Cables run through the middle of a hollow robot joint whose motor shaft turns at up to 3,000 rev/min. This part shields them, and also carries the joint's output angle back to an encoder.

Heights are along the joint's axis from the reducer's flange seat, positive toward the output.
- The output hub grips it by a press fit in a 19.95 mm bore from 25 to 34 mm, where a lip stops it.
- A 20 x 32 x 7 mm bearing supports it from -46.5 to -39.5 mm, and is bonded on.
- A magnetic encoder ring of 20 mm bore sits from -123.4 to -118.4 mm, flush with the end. A set screw holds it.
- The motor shaft round it has a 24 mm bore and must not touch.
- A 7 mm cable passes through and twists by a turn each way. Plastic bushes plug into both ends.
- 60 a year.

One straight tube does both jobs, from the hub's lip at 34 mm to the encoder ring's end at -123.4 mm. That makes it 157.4 mm long.

Stainless 304 is hardly magnetic, so it doesn't disturb the encoder ring, and it won't rust under the bonded bearing. Drawn tube is sawn to length and ground outside.

- One diameter, 19.98 mm, serves every seat. It presses into the hub with 0.03 mm, and leaves 0.02 mm in bearing and ring for bonding and sliding on.
- The gap to the motor shaft is 2 mm all round.
- The bore stays as drawn, 16.64 mm. That leaves a wall of 1.67 mm for the set screw to bear on, and room for the cable to twist.
- Both outer edges have a 0.3 mm chamfer to start the fits.

The model, in build123d:

```python
"""Large cable tube."""

from math import radians, sin, tan
from types import SimpleNamespace
from build123d import *

LARGE = SimpleNamespace(
    name="Large", d=156, wall=5, mouth=24, rear=-140, cap=22, blend=8, port_d=120, port_x=94, port_z=-70, room=94,
    bore=82, socket=88, socket_l=5.5, dowel=(5, 12), root=106, lip=114, lip_t=3, clamp_d=136, clamp_w=16, clamp_m=5, clamp_grip=10, clamp_screw=20,
    gear=32, rated=281, peak=433, flange=147, flange_t=11, pcd=132, m=5, flange_screw=30, body=115, depth=32.5, out=25, out_d=97, out_pcd=72, hub_screw=20,
    hollow=36, quill=44, in_z=-39.5, in_d=54, in_pcd=45, in_m=4, in_screw=35,
    sleeve_t=6, sleeve_d=121, ring=12, stator=115, stator_bore=87, stack=25, stack_z=-43, winding=6.5, rim=2.8, slots=24, rotor_bore=72, cup=77,
    bearing=(30, 42, 7), bearing_z=-77.5, back=-89, brake_d=84, brake_h=18, brake_pcd=76, brake_screw=25, shaft_bore=24, tube=20, tube_bore=16.64, tube_bearing=(20, 32, 7),
    post_r=50, post_l=25, board_d=128, ring_d=44, lead_r=48, plug_r=39, plug_h=22, bus_socket=(36, 15), brake_socket=(-46, 22), lead_hole=9, cable=7, bus_z=-100, skirt=136, collar=35, seal_h=6)
TUBE_PLAY = 0.02
TUBE_LIP = 1
BOARD_T = 1.6
RING_H = 5
READER = (7, 10, 2)
READER_GAP = 0.8


def outline(corners, plane=Plane.XY):
    """A face through corners (x, y) or (x, y, size): a positive size rounds the corner, a negative one chamfers it."""
    turns = []
    for before, corner, after in zip(corners[-1:] + corners[:-1], corners, corners[1:] + corners[:1]):
        at, size = Vector(*corner[:2]), corner[2] if len(corner) > 2 else 0
        u, v = (Vector(*before[:2]) - at).normalized(), (Vector(*after[:2]) - at).normalized()
        half = radians(u.get_angle(v)) / 2
        back = size / tan(half) if size > 0 else -size
        crown = at + (u + v).normalized() * (size / sin(half) - size) if size > 0 else None
        turns.append((at + u * back, crown, at + v * back))
    edges = []
    for (start, crown, end), (onward, _, _) in zip(turns, turns[1:] + turns[:1]):
        if crown is not None:
            edges.append(Edge.make_three_point_arc(start, crown, end))
        elif (end - start).length > 1e-6:
            edges.append(Edge.make_line(start, end))
        if (onward - end).length > 1e-6:
            edges.append(Edge.make_line(end, onward))
    face = Face(Wire(edges))
    return plane * (face if face.normal_at().Z > 0 else -face)


def half_section(*corners):
    """Corners (diameter, z) of a turned shape, as a face to revolve about z."""
    return outline([(c[0] / 2, *c[1:]) for c in corners], Plane.XZ)


def board_z(j):
    """The board's face toward the motor."""
    return j.back - j.post_l


def tube_end(j):
    return board_z(j) - BOARD_T - READER[2] - READER_GAP - RING_H


j = LARGE

outside, top = j.tube - TUBE_PLAY, j.collar - TUBE_LIP
with BuildPart() as tube:
    revolve(half_section((j.tube_bore, tube_end(j)), (outside, tube_end(j), -0.3), (outside, top, -0.3), (j.tube_bore, top)), Axis.Z)

result = tube.part
```
